- Joins the two plates of a chain tensioner: a slide that is bolted to the case floor, and a shoe that runs on the chain's rollers. All three become one welded piece.
- Along the chain's width, from the slide's face at 0: the shoe's near face is at 19 mm.
- Shoe: 56 mm long, 34 mm high from its crown, 12.7 mm thick. The slide covers this whole area.
- The chain's link plates stand 2.6 mm past the shoe's crown, beside the shoe, and must pass freely.
- Load: 3.5 kN on the crown, square to the chain, when the drive reverses on a worn chain with the shoe at the end of its 40 mm travel.
- Inside a greased case.
- 60 a year.

The gap of 19 mm is a stock plate thickness, so a small block cut from 19.05 mm S355 fills it with no machining. The plate's own faces meet slide and shoe.

The outline is 30 x 18 mm. Set in the middle of the shoe's height, it starts 8 mm behind the crown, so the link plates of a straight chain pass with over 5 mm to spare. At full travel the chain bends round the crown, whose radius is 60 mm, and only about 3 mm is left at the block's corners. A 5 mm fillet between block and shoe would rub there, so this joint must have no weld on the crown's side, nor on the two rounded corners next to it. The same 8 mm is left at the shoe's back and 13 mm at each end, which gives room for a 5 mm fillet on those three sides. The joint with the slide lies clear of the link plates and is welded all round.

Strength is ample. The load acts at the middle of the shoe, 25.4 mm from the slide: 89 N m on 30 x 18²/6 = 1,620 mm³ is 55 MPa. The shoe's weld on three sides, 57 mm long without the corners at the crown and with a 3.5 mm throat, is only 6.35 mm from the load: 22 N m and the shear give about 55 MPa. The corners are rounded to 3 mm so that the weld can run on round them: all four at the slide, but only the two at the back at the shoe.

CAD program (CadQuery, mm):

```python
"""Tensioner block."""

import cadquery as cq

PLATE_19 = 19.05
SHOE_BLOCK = (30, 18)

result = (
    cq.Workplane("XY")
    .rect(*SHOE_BLOCK)
    .extrude(PLATE_19)
    .edges("|Z")
    .fillet(3)
)
```
